The column of a satellite's turnover stand has two side plates, 100 mm deep and 15 mm thick, and must unbolt from its base; on each side a foot joins plate and base, and this part is the foot's upright face. It stands on a horizontal steel plate as deep as the column, and is backed along its centreline by a 10 mm gusset 365 mm high. Six M10 screws enter threads in the column 30 mm to either side of that line, at 50, 93 and 136 mm above the horizontal plate. Each foot takes 200 N m fore and aft and 0.9 kN of weight, indoors. There are 24 a year. The stand is painted, so on its right-hand foot an earth lead from the column ends on this face, 280 mm above the horizontal plate and 40 mm behind the centreline.

All the bending lies in the plane of this face, where a flat plate is stiffest. I cut a rectangle of 100 x 365 mm by laser from 10 mm S235, as deep as the column and as high as the gusset, deburr it by hand and weld it to both neighbours.

At the lower weld, 200,000 N mm act on 10 x 100² / 6 = 16,700 mm³: 12 MPa. The worst of the six screws takes about 1 kN, which friction under an M10 head holds.

The plate's 10 mm lets an M10 x 25 screw use the column's full 15 mm of thread. The 11 mm holes give play for a welded frame. At 30 mm from the centreline, the 16 mm screw heads stay 17 mm clear of the gusset, so a key reaches them.

With the six column screws' holes alone, the plate would have nowhere to fasten the earth lead. So an M6 thread goes through it at the lead's end, 10 mm from the rear edge. It is drilled 5 mm and tapped, as a laser would harden the hole's wall. On the right-hand foot, the thread and a 16 mm circle round it are masked before painting, so that the lug lies on bare steel. An M6 x 10 screw holds the lug and ends short of the column. Both feet have the thread, so that they stay alike; on the left-hand one it lies ahead of the centreline and stays empty.

CAD program (CadQuery, mm):

```python
"""Foot cheek, lying flat: x runs fore and aft, y up, and the face at z = 0 meets the column.

The origin is the middle of that face, 182.5 mm above the horizontal plate. LEG_TOP, COLUMN_BOLT_Z, GUSSET_TOP and EARTH_LEAD_Z are heights above the floor.
"""

import cadquery as cq

CLEAR = {2.5: 2.9, 3: 3.4, 4: 4.5, 5: 5.5, 6: 6.6, 10: 11, 12: 13.5}
LEG_TOP = 90
PLATE_T = 15
COLUMN_FRONT = 778
COLUMN_D = 100
COLUMN_Y = COLUMN_FRONT + COLUMN_D / 2
COLUMN_BOLT_Y = 30
COLUMN_BOLT_Z = (155, 198, 241)
GUSSET_T, GUSSET_TOP = 10, 470
EARTH_LEAD_Y, EARTH_LEAD_Z = 40, 385  # where the lead from the column ends, behind the centreline of the right-hand foot


COLUMN_BOLTS = [(COLUMN_Y + dy, z) for dy in (-COLUMN_BOLT_Y, COLUMN_BOLT_Y) for z in COLUMN_BOLT_Z]
GUSSET_H = GUSSET_TOP - LEG_TOP - PLATE_T
CHEEK_HOLES = [(y - COLUMN_Y, z - GUSSET_TOP + GUSSET_H / 2) for y, z in COLUMN_BOLTS]
EARTH_THREAD = (EARTH_LEAD_Y, EARTH_LEAD_Z - GUSSET_TOP + GUSSET_H / 2)  # M6, drawn at its full diameter; no paint under the lug


def make_foot_cheek():
    return (
        cq.Workplane("XY")
        .box(COLUMN_D, GUSSET_H, GUSSET_T, centered=(True, True, False))
        .faces(">Z")
        .workplane(origin=(0, 0, 0))
        .pushPoints(CHEEK_HOLES)
        .hole(CLEAR[10])
        .pushPoints([EARTH_THREAD])
        .hole(6)
    )


result = make_foot_cheek()
```
